Design the outboard half of a folding joint in a drone's arm. Take x outward from the joint's face, on the arm's axis. A 32 mm arm tube is bonded in, its end at x = 15. An upright 4 mm pin stands at x = 0, 14.5 mm to one side. The inboard half has a 40 mm head and a fork whose 8 mm slot is centred on the axis and has its floor at x = -11.8; its lugs reach x = 5.4, and two 0.5 mm washers sit on the pin inside that slot. The joint folds 130 degrees to a stop. A locking sleeve, bored 40.08 mm, pulls on a cone at 20 degrees to the axis that starts at 40 mm diameter and x = 12. Unlocked, its 37.3 mm mouth slides outward to x = 64.5. Leads need a 20 mm way through. A rotor at x = 371 lifts 150 N. It works in spray; 800 are made a year.

Nearly every working face here is round about the arm's axis, so I turn the piece from 6061-T6 and mill only the hinge. The alloy is light, and anodising protects it from spray.

A 7 mm tongue and its two washers fill the fork's 8 mm slot. Opposite the pin, a 7.9 mm key enters the same slot and takes twist with 0.1 mm of play. The head's side lies 5.5 mm beyond the pin. Reliefs beside the tongue run 11.8 mm deep, which is 5.5 × tan 65° and matches the fork's slot. At 130 degrees the tongue's side meets the slot's floor, which ends the fold. The fork's lugs lie off the middle, where the round head is narrower, and stay 0.7 mm clear of the reliefs' floors.

The 40 mm head and the cone behind it fit the locking sleeve, which carries the 56 N m of bending across the joint. Behind the cone the outside drops to 35 mm, with a 37 mm bead at the mouth that still passes through the sleeve.

The tube's seat is 32.1 mm by 64 mm long, two tube diameters, with 0.05 mm of glue all round. A cross hole near the mouth takes two M2.5 screws that peg the tube.

The model, in FreeCAD:

```python
"""Outer socket. Carries the tongue of the fold, a key opposite it, and the cone that the collar draws on."""

import math
import FreeCAD as App
import Part
from FreeCAD import Vector

SOCKET_PEG = 2.5
LEAD_IN = 0.5
SLIP = 0.05
BOND = 0.1
TUBE_D = 32
FOLD_RANGE = 130
SOCKET_D = 37
WAIST_D = 35
BEAD_L = 11
OUTER_END = 79
TUBE_SEAT = 15
OUTER_PEG = OUTER_END - 6
HEAD_D = 40
HEAD_L = 12
HEAD_CONE = 20
CABLE_BORE = 20
PIN_D = 4
PIN_Y = 14.5
TONGUE = 7
FOLD_WASHER = (10, 0.5)
KEY_PLAY = 0.1
KNUCKLE, FORK_GAP = HEAD_D / 2 - PIN_Y, TONGUE + 2 * FOLD_WASHER[1]
KNUCKLE_R = KNUCKLE - 0.1
KNUCKLE_ARC = 60
KNUCKLE_RUN = 8
FORK_ROOM = 4


def tan(angle):
    return math.tan(math.radians(angle))


def turned(profile):
    """Revolves a profile of (diameter, station) points about X."""
    points = [Vector(s, 0, d / 2) for d, s in profile]
    face = Part.Face(Part.makePolygon(points + points[:1]))
    return face.revolve(Vector(0, 0, 0), Vector(1, 0, 0), 360)


def centred_box(length, width, height, centre):
    """A box with its middle at `centre`."""
    return Part.makeBox(length, width, height, centre - Vector(length / 2, width / 2, height / 2))


def on_cone(d):
    """A point of the cone by which the collar draws the outer socket in."""
    return d, HEAD_L + (HEAD_D - d) / 2 / tan(HEAD_CONE)


FOLD_DEPTH = KNUCKLE * tan(FOLD_RANGE / 2)  # depth of the reliefs and of the fork's slot, whose floor ends the fold
OUTER_OUTSIDE = [(SOCKET_D - 2, OUTER_END), (SOCKET_D, OUTER_END - 1), (SOCKET_D, OUTER_END - BEAD_L), (WAIST_D, OUTER_END - BEAD_L - 3), on_cone(WAIST_D), (HEAD_D, HEAD_L), (HEAD_D, -KNUCKLE)]


def socket_inside(end):
    """From the knuckle to the mouth: the way for the leads with both edges broken, then the tube's seat."""
    way = math.copysign(1, end)
    return [(d, way * x) for d, x in [(CABLE_BORE + 2 * LEAD_IN, -KNUCKLE), (CABLE_BORE + 2 * LEAD_IN, 0), (CABLE_BORE, 1), (CABLE_BORE, TUBE_SEAT - 2), (CABLE_BORE + 4, TUBE_SEAT),
                                      (TUBE_D + BOND, TUBE_SEAT), (TUBE_D + BOND, abs(end) - LEAD_IN), (TUBE_D + BOND + 2 * LEAD_IN, abs(end))]]


def round_knuckle(way):
    """The waste that rounds the tongue where it stands beyond the joint's face (toward `way` along x) about the pin."""
    middle = 90 - 90 * way
    start, end = middle - KNUCKLE_ARC, middle + KNUCKLE_ARC
    inner, outer = KNUCKLE_R, KNUCKLE_R + KNUCKLE_RUN

    def at(r, angle, along=0):
        """A point at `r` and `angle` about the pin, moved `along` the tangent."""
        c, s = math.cos(math.radians(angle)), math.sin(math.radians(angle))
        return Vector(r * c - along * s, PIN_Y + r * s + along * c, -HEAD_D / 2)

    centre_r = (inner + outer) / 2
    arcs = [
        Part.Arc(at(inner, start), at(inner, middle), at(inner, end)),
        Part.Arc(at(inner, end), at(centre_r, end, KNUCKLE_RUN / 2), at(outer, end)),
        Part.Arc(at(outer, end), at(outer, middle), at(outer, start)),
        Part.Arc(at(outer, start), at(centre_r, start, -KNUCKLE_RUN / 2), at(inner, start)),
    ]
    waste = Part.Face(Part.Wire([arc.toShape() for arc in arcs]))
    return waste.extrude(Vector(0, 0, HEAD_D))


socket = turned(OUTER_OUTSIDE + socket_inside(OUTER_END))
for side in (-1, 1):
    socket = socket.cut(centred_box(2 * KNUCKLE, 2 * HEAD_D, HEAD_D, Vector(-KNUCKLE, 0, side * (HEAD_D + FORK_GAP - KEY_PLAY) / 2)))
for side in (-1, 1):  # room for the fork
    socket = socket.cut(centred_box(2 * FOLD_DEPTH, 2 * (PIN_Y - FORK_ROOM), HEAD_D, Vector(0, PIN_Y, side * (HEAD_D + TONGUE) / 2)))
socket = socket.cut(round_knuckle(-1))
socket = socket.cut(Part.makeCylinder((PIN_D + SLIP) / 2, HEAD_D, Vector(0, PIN_Y, -HEAD_D / 2)))
socket = socket.cut(Part.makeCylinder(SOCKET_PEG / 2, HEAD_D, Vector(OUTER_PEG, -HEAD_D / 2, 0), Vector(0, 1, 0)))

result = socket.removeSplitter()
Part.show(result)
```
